A fan rotor needs its shaft. Measure from the rear face of the rear bearing, positive toward the front.

Two 608 bearings, 8 mm bore, sit at 0 to 7 mm and 32 to 39 mm. Their inner rings must slide on the shaft, because a spring between the front bearing and the rotor's bush preloads both with 39 N. A standard 0.8 mm circlip (DIN 471, groove 7.6 x 0.9 mm) holds the rear ring from behind. The spring has a 9.1 mm inside diameter.

The steel bush, bore 8 mm, lies at 47 to 58 mm and must never move on the shaft. The rotor's front face is at 60 mm; nothing may stand out of it. A cap leaves room back to -22 mm.

The rotor weighs 11 N, with its centre of mass at 25 mm, and turns at up to 3,600 rpm. It is driven directly, so the shaft carries no motor torque. Damp air; 20,000 a year.

Sliding fits call for a hard, accurate surface, and the air is damp. The shaft is therefore turned from 420 stainless, hardened and ground.

Bending is slight: 11 N x 22 mm at the bush's face gives 242 N mm, or about 5 MPa in 8 mm. The bearings' bore sets the diameter.

The journals are 7.99 mm, so the spring can push the inner rings along. The front 13 mm is 8.02 mm, which makes a 0.02 mm press fit in the bush. That step is small enough to leave the rest plain, and the bearings go on from the thinner end.

The shaft is 64 mm long, from -4 to 60 mm, flush with the rotor's face. The circlip groove starts at -0.8 mm, so the clip bears on the rear ring, and 3.2 mm of shaft remains behind it. The last 2 mm taper by 0.5 mm a side to find the bearings.

CAD program (build123d, mm):

```python
"""Shaft, front end up. Z = 0 is its rear end, at -4 mm in the brief.

TOP_Z, BUSH_Z, SHAFT_Z and BEARING_Z count from the fan's mounting face, 24 mm behind the brief's datum.
"""

from build123d import *

TOP_Z = 84  # rotor's front face and shaft end
BUSH_Z = 71
SHAFT_D, SHAFT_CHAMFER = 8, 0.3
SHAFT_Z, SHAFT_LEAD, SHAFT_GRIP = 20, (0.5, 2), 0.02  # rear end, its taper into the bearings, and the press fit in the bush
JOURNAL_D = SHAFT_D - 0.01  # g6, so that the spring can slide the inner rings
BEARING_Z = (24, 56)
GROOVE_D, GROOVE_W, CLIP_T = 7.6, 0.9, 0.8  # DIN 471 for an 8 mm shaft
UP = (Align.CENTER, Align.CENTER, Align.MIN)
DOWN = (Align.CENTER, Align.CENTER, Align.MAX)

length, groove = TOP_Z - SHAFT_Z, BEARING_Z[0] - SHAFT_Z
with BuildPart() as shaft:
    Cone(JOURNAL_D / 2 - SHAFT_LEAD[0], JOURNAL_D / 2, SHAFT_LEAD[1], align=UP)
    extrude(shaft.faces().sort_by(Axis.Z)[-1], amount=length - SHAFT_LEAD[1])
    with Locations((0, 0, length)):
        Cylinder((SHAFT_D + SHAFT_GRIP) / 2, TOP_Z - BUSH_Z, align=DOWN)
    chamfer(shaft.edges().filter_by(GeomType.CIRCLE).sort_by(Axis.Z)[-1], SHAFT_CHAMFER)
    with BuildSketch(Plane.XZ):
        with Locations((GROOVE_D / 2, groove - CLIP_T)):
            Rectangle(SHAFT_D, GROOVE_W, align=Align.MIN)
    revolve(axis=Axis.Z, mode=Mode.SUBTRACT)

result = shaft.part
```
